Twenty times a year, a robot arm's hollow foot needs a lid underneath that also carries a small circuit board. The lid lies in a recess 5.5 mm deep, and nothing may stand below the foot's face, which rests on a steel plate. From the arm's axis, the recess is a 172 mm square with 45 mm corners, joined by a 130 mm wide arm that reaches 176 mm to the rear with 10 mm corners. M4 threads wait in its floor at (±63, ±63) and (−160, ±59), x pointing forward. The board, a few grams, stands inside on 8 mm spacers, with M3 screws at (−157, 5) and (−135, 39). The place is dry and the lid bears no other load.

The depth of the recess settles the thickness. A 3 mm sheet leaves 2.5 mm below it, and an M4 button head is 2.2 mm high, so the heads stay 0.3 mm inside the foot's face.

Three millimetres also gives the two M3 board screws more than four turns of thread, tapped straight into the plate; no nuts are needed on the hidden side.

5052 aluminium needs no coating in a dry place. The outline is laser-cut 0.5 mm inside the recess all round, with six 4.5 mm screw holes, and the plate is tumbled to take off the burrs.

The part in build123d (millimetres):

```python
"""Floor plate."""

import math
from build123d import *

PITCH = {3: 0.5, 4: 0.7, 5: 0.8, 6: 1, 8: 1.25, 10: 1.5, 12: 1.75}
CLEAR = {3: 3.4, 4: 4.5, 5: 5.5, 6: 6.6, 8: 9, 10: 11}
DRILL_POINT = 140


def grid(us, vs):
    return [(u, v) for u in us for v in vs]


FLOOR_T = 3
FLOOR_OUTLINE = [(41, -41, 45), (41, 41, 45), (-41, 41, 45), (-92, 75, -10), (-166, 55, 10), (-166, -55, 10), (-92, -75, -10), (-41, -41, 45)]
FLOOR_SCREWS = grid((-63, 63), (-63, 63)) + grid((-160,), (-59, 59))
PLANES = {"X": Plane.YZ, "Y": Plane.ZX, "Z": Plane.XY}
CENTRE = ((0, 0),)
FEATURES = []  # what the machines cut, in the order drawn; the programs are written from it


def note(kind, **sizes):
    FEATURES.append({"kind": kind, **sizes})


def sign(side):
    return 1 if side[0] == "+" else -1


def outline(corners, inset=0.0):
    """The face inside a taut band round circles (x, y, r), anticlockwise; a negative r is a hollow."""
    circles = [(Vector(x, y), r - inset) for x, y, r in corners]
    lines = []
    for (a, ra), (b, rb) in zip(circles, circles[1:] + circles[:1]):
        turn = math.atan2((b - a).Y, (b - a).X) - math.acos((ra - rb) / (b - a).length)
        out = Vector(math.cos(turn), math.sin(turn))
        lines.append((a + out * ra, b + out * rb))
    edges = []
    for (p, q), (following, _) in zip(lines, lines[1:] + lines[:1]):
        edges += [Edge.make_line(p, q), Edge.make_tangent_arc(q, q - p, following)]
    return Face(Wire(edges))


def polygon(points):
    face = Face(Wire.make_polygon(points))
    return face if face.normal_at().Z > 0 else Face(Wire.make_polygon(points[::-1]))


def disc(d, at=(0, 0)):
    return Face(Wire.make_circle(d / 2, Plane((*at, 0))))


def pierced(face, *patterns):
    """A face less round holes, each pattern as (diameter, places)."""
    return face.cut(*[disc(d, at) for d, spots in patterns for at in spots]).faces().sort_by(SortBy.AREA)[-1]


def slab(face, start, end, axis="Z", edge=0.0):
    """A face extruded between two levels of an axis, with both rims rounded."""
    plane = PLANES[axis].offset(min(start, end))
    with BuildPart() as body:
        extrude(plane * face, amount=abs(end - start), dir=plane.z_dir)
        if edge:
            ends = body.faces().sort_by(Axis(plane.origin, plane.z_dir))
            fillet(ends[0].edges() + ends[-1].edges(), edge)
    return body.part


def spun(points, *rounds):
    """A profile of (r, z) revolved about z; rounds are (index of a point, radius)."""
    face = polygon(points)
    for k, radius in rounds:
        face = face.fillet_2d(radius, [face.vertices().sort_by_distance((*points[k], 0))[0]])
    return Solid.revolve(Plane.XZ * face, 360, Axis.Z)


def sink(side, level, profile, spots):
    """Takes a revolved profile of (r, depth) out of the piece at each place."""
    tool = spun([(r, level - sign(side) * depth) for r, depth in profile])
    add([PLANES[side[1]].location * Pos(*at) * tool for at in spots], mode=Mode.SUBTRACT)


def tip(d):
    return d / 2 / math.tan(math.radians(DRILL_POINT / 2))


def tapped(name, side, level, m, depth, spots=CENTRE, jig=False):
    core, deeper = round(m - PITCH[m] + 0.01, 1), depth + 3 * PITCH[m]
    note("tap", name=name, side=side, level=level, m=m, thread=depth, d=core, depth=deeper, spots=spots, jig=jig)
    sink(side, level, [(0, 0), (m / 2, 0), (m / 2, depth), (core / 2, depth), (core / 2, deeper), (0, deeper + tip(core))], spots)


BEND_K = 0.38


def allowance(t):
    """The flat length of a square bend with an inside radius of one thickness."""
    return math.pi / 2 * (1 + BEND_K) * t


def sheet(flat, t, bends=(), tab=None):
    """A flat cut from sheet and folded square. A bend is (side toward its flange, place of its line, 1 up or -1 down), outer ones first; with tab, only what lies in that face is folded."""
    note("sheet", flat=flat, t=t, bends=bends, tab=tab)
    body = slab((flat & tab).faces()[0] if tab else flat, 0, t).solid()
    for side, line, way in bends:
        out = PLANES[side[1]].z_dir * sign(side)
        start = out * (sign(side) * line - allowance(t) / 2)
        hinge = Axis(start + Vector(0, 0, 2 * t if way > 0 else -t), out.cross(Vector(0, 0, way)))
        flange = body.split(Plane(start + out * allowance(t), z_dir=out), Keep.TOP)
        body = body.split(Plane(start, z_dir=out), Keep.BOTTOM)
        root = body.faces().sort_by(Axis(start, out))[-1]
        body = body.fuse(Solid.revolve(root, 90, hinge), flange.translate(out * -allowance(t)).rotate(hinge, 90)).solid()
    add([body, *(slab(wing, 0, t) for wing in (flat - tab).faces())] if tab else body)


def shifted(spots, by):
    return [(u + by[0], v + by[1]) for u, v in spots]


BATTERY_BOARD_AT = (-146, 22)
BATTERY_BOARD_SCREWS = [(-11, -17), (11, 17)]

with BuildPart() as plate:
    sheet(pierced(outline(FLOOR_OUTLINE, 0.5), (CLEAR[4], FLOOR_SCREWS)), FLOOR_T)
    tapped("board screws", "+Z", FLOOR_T, 3, FLOOR_T + 1.5, shifted(BATTERY_BOARD_SCREWS, BATTERY_BOARD_AT), jig=True)

result = plate.part
```
